Each shaking table has two sliding jaws that grip a microplate by opposite corners; design one, 800 a year. Datum: table centre and slide channel floor. u runs from jaw to centre, v across.

- Channel: v 12.15 to 20.25, ending at u −60.5, with a deck 5.3 mm up. From u −56 inwards it widens to v 6.65 for a 5 mm spring at v 9.4, which meets the jaw at u −36.
- Outside, the jaw completes the platform's square corner at u −85.3, v 15, in an 18.4 mm notch, down to −2 mm.
- Two M2.5 clamp pins stand at u −72.9, v 8 and 22.
- A 2.5 mm roller pin hangs at u −16, v −2, over a cam 2 mm thick. A 17 mm boss stands at the centre.

Travel is 3 mm inwards. The spring gives 46 N open. The clamp pins take 33 N plus 31 N from shaking, 24 mm up. Greased, about 55 °C.

Corner, slide and cam follower have to move as one, so I mill them from one piece of stainless 303 and avoid a joint in the load path.

The slide bar is 8 mm wide, with 0.05 mm of play each side, and 5.2 mm high, 0.1 mm under the deck, which keeps the jaw from tipping. Corner reliefs of 1.6 mm radius narrow it to 4.8 mm near the head. There, 64 N acting 21.5 mm above the bar's middle gives 1,380 N mm, or 64 MPa; sideways pull on one pin adds about 20, still low for this steel.

A block at u −36 gives the spring a flat seat. From it a 3 mm thick nose reaches over the cam, 0.2 mm above it, and holds the roller pin in a 2.48 mm press hole.

The head is 18 mm wide and 7.2 mm deep, with threads right through for the clamp pins.

The model, in build123d:

```python
"""Jaw. Jaw and slide in one, drawn open; it closes toward +x. x is u, y is v, and the slide channel's floor lies at z = 35."""

from math import cos, radians, sin, sqrt
from build123d import *

def polar(radius, angle, about=(0, 0)):
    return about[0] + radius * cos(radians(angle)), about[1] + radius * sin(radians(angle))


CORNER_R = 3
TABLE_Z = 33
FLOOR_Z = 35
SHELL = dict(length=141.8, width=99.5, land_x=40.5, land_y=26.5, recess=9)
CORNER_U = -(SHELL["length"] + SHELL["width"]) / 2 / sqrt(2)
JAW_V = (SHELL["length"] - SHELL["width"]) / 2 / sqrt(2)
JAW_W = 18
JAW_TOP = 40.2
JAW_BACK = -64
BAR_V = (12.2, 20.2)
BLOCK_U = (-36, -28)
BLOCK_V = 6.7
NOSE_Z, NOSE_R, FOLLOWER = 37.2, 3.2, (-16, -2)
RELIEF_R = 1.6
FOLLOWER_SEAT = 2.48
PIN_U = -72.9
PIN_GAP = 14
PINS = [(PIN_U, JAW_V + side * PIN_GAP / 2) for side in (-1, 1)]
UP = (Align.CENTER, Align.CENTER, Align.MIN)


def level(z):
    return Plane.XY.offset(z)


def rounds(points, d, z0, z1, mode=Mode.ADD):
    with Locations(*[(x, y, z0) for x, y in points]):
        Cylinder(d / 2, z1 - z0, align=UP, mode=mode)


def holes(points, d, z0, z1):
    rounds(points, d, min(z0, z1), max(z0, z1), Mode.SUBTRACT)


def nose_outline():
    """The slide's inner end, which reaches over the cam to the follower."""
    with BuildSketch() as sketch:
        Polygon((BLOCK_U[1], BLOCK_V), polar(NOSE_R, 235, FOLLOWER), polar(NOSE_R, 30, FOLLOWER), (BLOCK_U[1], BAR_V[1]), align=None)
        with Locations(FOLLOWER):
            Circle(NOSE_R)
    return sketch.sketch


side = JAW_W / 2
with BuildPart() as jaw:
    with BuildSketch(level(TABLE_Z)) as head:
        Polygon((CORNER_U, JAW_V), (CORNER_U + side, JAW_V - side), (JAW_BACK, JAW_V - side), (JAW_BACK, JAW_V + side), (CORNER_U + side, JAW_V + side), align=None)
        corners = head.vertices().group_by(Axis.X)
        fillet(corners[0] + corners[1], CORNER_R)
    extrude(amount=JAW_TOP - TABLE_Z)
    # Slide with the spring's seat
    with BuildSketch(level(FLOOR_Z)):
        Polygon((JAW_BACK, BAR_V[0]), (BLOCK_U[0], BAR_V[0]), (BLOCK_U[0], BLOCK_V), (BLOCK_U[1], BLOCK_V), (BLOCK_U[1], BAR_V[1]), (JAW_BACK, BAR_V[1]), align=None)
        with Locations((BLOCK_U[0] - RELIEF_R, BAR_V[0]), (JAW_BACK + RELIEF_R, BAR_V[0]), (JAW_BACK + RELIEF_R, BAR_V[1])):
            Circle(RELIEF_R, mode=Mode.SUBTRACT)
    extrude(amount=JAW_TOP - FLOOR_Z)
    extrude(level(NOSE_Z) * nose_outline(), JAW_TOP - NOSE_Z, dir=(0, 0, 1))
    holes([FOLLOWER], FOLLOWER_SEAT, NOSE_Z, JAW_TOP)
    holes(PINS, 2.5, TABLE_Z, JAW_TOP)

result = jaw.part
```
